Under a glass laser drilling machine hangs a hopper that leads cut-out glass into a tray; this part is one of its two long sides. Measured from the hopper's middle plane and the tray's floor, the frame beam that carries it has its face 455 mm out, with a screw groove 412 mm up and its top edge at 432 mm. The tray is 134 mm wide and 50 mm high, slides lengthwise and rests half its load, up to 100 N, on this side. Flat end sheets, 907 mm apart inside, close the hopper. Sharp glass drops on it, and so does what is left of a vertical 140 W infrared beam, which must not be thrown back up at the lens. We need 80 a year.

One bent sheet can be the rim, slide, throat and tray rail together, so I cut it by laser from 1.5 mm DC01 steel and fold it. It is 907 mm long to fit between the end sheets.

The slope falls at 35°, so glass slides as long as friction stays below tan 35° = 0.70. A vertical ray mirrored by it leaves 70° from the vertical, away from the lens. Matt phosphate absorbs more of the beam than bright steel would.

The slope ends at a throat 137 mm wide inside, which leaves the tray 1.5 mm each side. Below, an 18 mm ledge turns inward to carry it: 100 N on that lever gives 100 × 18 / (907 × 1.5² / 6) = 5 MPa.

At the top, a 32 mm upright rim lies against the beam and ends 2 mm below its top. Two holes for M6 screws, 700 mm apart, meet the groove.

The part in OpenSCAD (millimetres):

```openscad
// Hopper front.

$fn = 96;

CLEAR_6 = 6.6;  // ISO 273 medium
THIN = 1.5;
CELL = 40;
BIG = 2 * CELL;
WIDTH = 1080;  // over the legs
LENGTH = 2060;
SPAN = WIDTH - 2 * BIG;
BAY = (LENGTH - 3 * BIG) / 2;
CROSS_Z = 712;
HOPPER_W = SPAN - 10;
HOPPER_TOP = 750;
HOPPER_KNEE = 718;
HOPPER_SLOPE = 35;
HOPPER_SCREW_X = 350;  // one under each bay
THROAT = 140;
LEDGE = 18;
TRAY_Z = 320;
THROAT_Z = HOPPER_KNEE - (BAY - THROAT) / 2 * tan(HOPPER_SLOPE);
eps = 0.01;

function arc(centre, r, from, to, steps = $fn / 4) =
    [for (i = [0:steps]) let (a = from + (to - from) * i / steps)
        centre + r * [cos(a), sin(a)]];

function reversed(points) = [for (i = [len(points) - 1:-1:0]) points[i]];

// One skin of the bent sheet, at a depth d from its outer face; the inside radius is one thickness.
function skin(d) =
    let (rise = tan((90 - HOPPER_SLOPE) / 2))
    concat(
        [[THROAT / 2 - LEDGE, d - THIN]],
        arc([THROAT / 2 - 2 * THIN, THIN], 2 * THIN - d, -90, 0),
        arc([THROAT / 2 + THIN, THROAT_Z - TRAY_Z - THIN * rise], THIN + d, 180, 90 + HOPPER_SLOPE),
        arc([BAY / 2 - 2 * THIN, HOPPER_KNEE - TRAY_Z + 2 * THIN * rise], 2 * THIN - d, HOPPER_SLOPE - 90, 0),
        [[BAY / 2 - d, HOPPER_TOP - TRAY_Z]]
    );

// Slugs slide down it into the tray; its matt slope takes up the spent beam and throws none of it back at the lens.
module hopper_side() {
    difference() {
        rotate([90, 0, 90])
            linear_extrude(HOPPER_W - 2 * THIN, center = true)
                polygon(concat(skin(0), reversed(skin(THIN))));
        for (x = [-HOPPER_SCREW_X, HOPPER_SCREW_X])
            translate([x, BAY / 2 - THIN / 2, CROSS_Z + 20 - TRAY_Z])
                rotate([90, 0, 0])
                    cylinder(d = CLEAR_6, h = THIN + 2 * eps, center = true);
    }
}

hopper_side();
```
